- This is the fingertip end of the cloth on the back of a powered glove's digit.
- Datum: first tack line of the end seat, on the digit's centre line; y towards the tip.
- Above lies a stiff plastic end seat, 21 mm wide with corners of R 1, from y = −4.85 to 13.85. Its tack holes are at x = ±4 and y = 0, 4.5 and 9.
- Behind, at y = −8.5, the cloth runs on into the rest of the back, 22 mm wide.
- Below, a stretch pocket for a finger up to 70 mm round, or a thumb up to 76, is sewn to this piece's edge and takes its outline.
- A bellows pushes the end seat towards the tip with up to 17.5 N. Behind y = 0 the cloth must stretch.
- Neighbouring fingers lie about 23 mm apart.
- Skin contact, indoor use; 150,000 a year.

A finger 70 mm round is about 22 mm across, and the neighbours are 23 mm away, so the cloth keeps the back's 22 mm width right to the tip. There it ends straight, with corners of R 2. A half circle of R 11 would follow the fingertip and give the pocket's seam one smooth run with no corner to turn, but the end seat is too square for it.

The cloth ends at y = 14.5, just past the seat's end at 13.85. All six tack holes have cloth under them. The seat's front corners would stand out past a half circle that ends there, by 3.3 mm. The seat is tacked on before the pocket is sewn, so it would cover the seam's line there, and a seam allowance of 4 mm would leave only 0.7 mm of cloth beyond the corners to sew in. Corners of R 3 would still touch the seat's; those of R 2 pass 0.4 mm outside them, and the whole allowance lies clear of the seat.

The material is 2 mm neoprene with jersey faces. With the seam allowance on both sides, its section of 30 x 2 = 60 mm² sees 0.29 MPa under 17.5 N, which lets it stretch by nearly 60 % behind the first tacks, as it must. A steel-rule die cuts the shape with 4 mm of seam allowance round it, in one piece with the rest of the back, so no seam crosses the loaded length.

The model, in build123d:

```python
"""Tip back."""

from build123d import *

CLOTH = 2  # wetsuit neoprene faced with stretch jersey: 0.3 MPa at 60 %
LINK = 17  # seat to seat where a digit bends
FINGER_W = 22
TIP_L = 14.5
CORNER_R = 2  # keeps the pocket's seam clear of the end seat's corners


def flat_cloth(sketch, thickness=CLOTH):
    with BuildPart() as cloth:
        extrude(sketch, amount=-thickness)
    return cloth.part


with BuildSketch() as cut:
    with Locations((0, TIP_L)):
        Rectangle(FINGER_W, LINK / 2 + TIP_L, align=(Align.CENTER, Align.MAX))
    fillet(cut.vertices().group_by(Axis.Y)[-1], CORNER_R)

result = flat_cloth(cut.sketch)
```
